- Pivot for one lever and two rollers in the jaw slot of a small gripper.
- Datum: middle of the body's thickness.
- Body: aluminium, outer faces at ±5 mm, slot walls at ±3.26 mm, a 2.02 mm hole through both cheeks. The cheeks are too thin for a lasting press fit.
- Lever in the middle: 2.03 mm bore, up to 42 N. Rollers centred at about ±2.5 mm: 2.02 mm bores, up to 31 N each. All turn to and fro on the shaft.
- It goes in from the front, last, through the stacked pieces, and must come out again for service.
- It may stand up to 2 mm out of either face.
- 3,000 a year; greased for life.

With no press fit allowed, the shaft slides in and is held from outside. It is 12 mm long and stands 1 mm out of each face. A groove beside each face, cut down to 1.2 mm diameter and 0.4 mm wide, takes a standard 0.3 mm E-ring. The rings come off with a small tool.

The bearing surface is ground to 2.01 mm on hardened 100Cr6, which gives the rollers 0.01 mm of play and the lever 0.02 mm.

Taking the supports at the middle of the cheeks, 8.26 mm apart, the lever bends the shaft with 42 x 8.26 / 4 = 87 N mm, and a loaded roller adds some 26 N mm. Over a section modulus of 0.80 mm³ that is about 140 MPa, well within hardened steel. The grooves lie outside the cheeks, where there is no bending.

Chamfers of 0.2 mm help the ends through the stack.

CAD program (FreeCAD, mm):

```python
"""Shaft 8."""

import FreeCAD as App
import Part
from FreeCAD import Vector

# Cylinder and body
depth = 10
# Shafts and rollers
shaft_d = 2
shaft_l = 12

PIN_OVER = 0.01  # shafts and drive pins over their nominal size
MOUTH = 0.2  # chamfer of holes
RING_GROOVE = 1.2
RING_T = 0.3
RING_PLAY = 0.1

pin_d = shaft_d + PIN_OVER


def make_shaft():
    """Grooved for two E-rings in size 8, else a hardened dowel pin as sold. Origin: its middle."""
    shaft = Part.makeCylinder(pin_d / 2, shaft_l, Vector(0, 0, -shaft_l / 2))
    shaft = shaft.makeChamfer(MOUTH, [e for e in shaft.Edges if isinstance(e.Curve, Part.Circle)])
    groove_w = RING_T + RING_PLAY
    for z in (depth / 2, -depth / 2 - groove_w):
        ring = Part.makeCylinder(pin_d, groove_w, Vector(0, 0, z))
        ring = ring.cut(Part.makeCylinder(RING_GROOVE / 2, groove_w, Vector(0, 0, z)))
        shaft = shaft.cut(ring)
    return shaft


result = make_shaft()
Part.show(result)
```
